- This part screws into a wine cork and pulls it out. A handle above turns it clockwise, then lifts it without turning.
- Datum: the flat lower end of the handle's boss, which is cast zinc, 11.2 mm across, with a central socket 6.0 mm wide and 11.5 mm deep.
- The bottle's lip lies 52.8 mm below that face when the tool first comes to rest on it, and 18.5 mm below it when the screw is fully in.
- Corks: 24 mm across, 38 to 49 mm long, flush with the lip. Old ones tear easily, so the hold should run through nearly the whole of the longest cork.
- Pull 400 N, 800 N in overload; torque 1.5 N m, reversed to free the cork.
- Wine, damp and washing.
- Yearly need: 200,000.

To hold a 49 mm cork through nearly its whole length, the point sits 67 mm below the boss. It is already 14.2 mm into the cork when the tool comes to rest on the lip, and ends 48.5 mm under the lip. Shorter corks get pierced if it is driven fully home.

The thread is a right-handed groove of 9 mm lead, milled in one pass into a 7.5 mm bar. It leaves a broad blade round a 2.8 mm core and runs out into a plain shank. Even if the core alone took 1.5 N m it would see 350 MPa in shear, so I use C45 steel, hardened, then nickel-chrome plated against wine. A 12 mm taper to a 0.4 mm tip starts the cut.

A screwed joint would loosen on the way back out. Instead the 6.08 mm stub is a press fit in the socket, with a knurl rolled on it for torque. A groove 5.2 mm across and 1.2 mm wide at its foot lets the boss's zinc be punched in, to take the pull.

The part in CadQuery (millimetres):

```python
"""Worm, point down. Heights are from its point; the flat end of the boss lies at WORM_L."""

from math import ceil, cos, degrees, radians, sin
import cadquery as cq

WORM_L, WORM_D = 67, 7.5
WORM_CORE = 2.8
LEAD, POINT_L, POINT_D = 9, 12, 0.4
CUTTER_D, GROOVE_W = 63, 5  # the disc that mills the groove gives the blade its hollow flanks
THREAD_END, RUN_OUT = 42, 1.3  # middle of the groove where it begins to run out, and how far off centre its last half turn lies
STUB_D, STUB_L = 6.08, 11  # pressed into the boss; the crests of its rolled knurl stand 0.15 higher
ANCHOR_D, ANCHOR_W = 5.2, 1.2  # groove at the stub's foot that takes the pull


def polar(r, angle, centre=(0, 0)):
    return centre[0] + r * cos(radians(angle)), centre[1] + r * sin(radians(angle))


def stub_profile():
    """Half of the worm's stub, from the shank's shoulder to its end."""
    r, groove, low, top = STUB_D / 2, ANCHOR_D / 2, WORM_L + ANCHOR_W, WORM_L + STUB_L
    return [(groove, WORM_L), (groove, low), (r, low), (r, top - 1), (r - 0.4, top), (0, top)]


def cutter_rim(angle, along=0):
    """A point on the cutter's rim, so many millimetres from the groove's root. The groove begins to run out at angle 0."""
    half_turns = min(max(ceil(angle / 180), 0), 2)
    centre = polar((WORM_CORE + CUTTER_D) / 2 + RUN_OUT * half_turns, 180 + angle, (RUN_OUT * (half_turns % 2), 0))
    return polar(CUTTER_D / 2, angle + degrees(2 * along / CUTTER_D), centre)


def groove(turn):
    """One lead of the groove, lofted through level sections; turn 0 holds the run-out."""
    span = 360 * GROOVE_W / LEAD  # the cutter goes so far round while it passes one level
    sections = []
    for first in range(360 * turn - 180, 360 * turn + 181, 15):
        root = [cutter_rim(first + span * k / 12) for k in range(13)]
        start, end = ([cutter_rim(angle, way * along) for along in range(5)] for angle, way in ((first, 1), (first + span, -1)))
        outside = [end[-1], *[polar(WORM_D, 180 + first + span * k / 4) for k in range(4, -1, -1)], start[-1]]
        edges = [
            cq.Edge.makeSpline([cq.Vector(*p) for p in points], parameters=list(range(len(points))))
            for points in (root, end, outside, start[::-1])
        ]
        level = THREAD_END + GROOVE_W / 2 + LEAD * first / 360
        sections.append(cq.Wire.assembleEdges(edges).moved(cq.Location((0, 0, level))))
    return cq.Solid.makeLoft(sections)


worm = (
    cq.Workplane("XZ")
    .polyline([(0, 0), (POINT_D / 2, 0), (WORM_D / 2, POINT_L), (WORM_D / 2, WORM_L), *stub_profile()])
    .close()
    .revolve(360, (0, 0), (0, 1))
)
for turn in range(-ceil(THREAD_END / LEAD), 1):
    worm = worm.cut(groove(turn))

result = worm
```
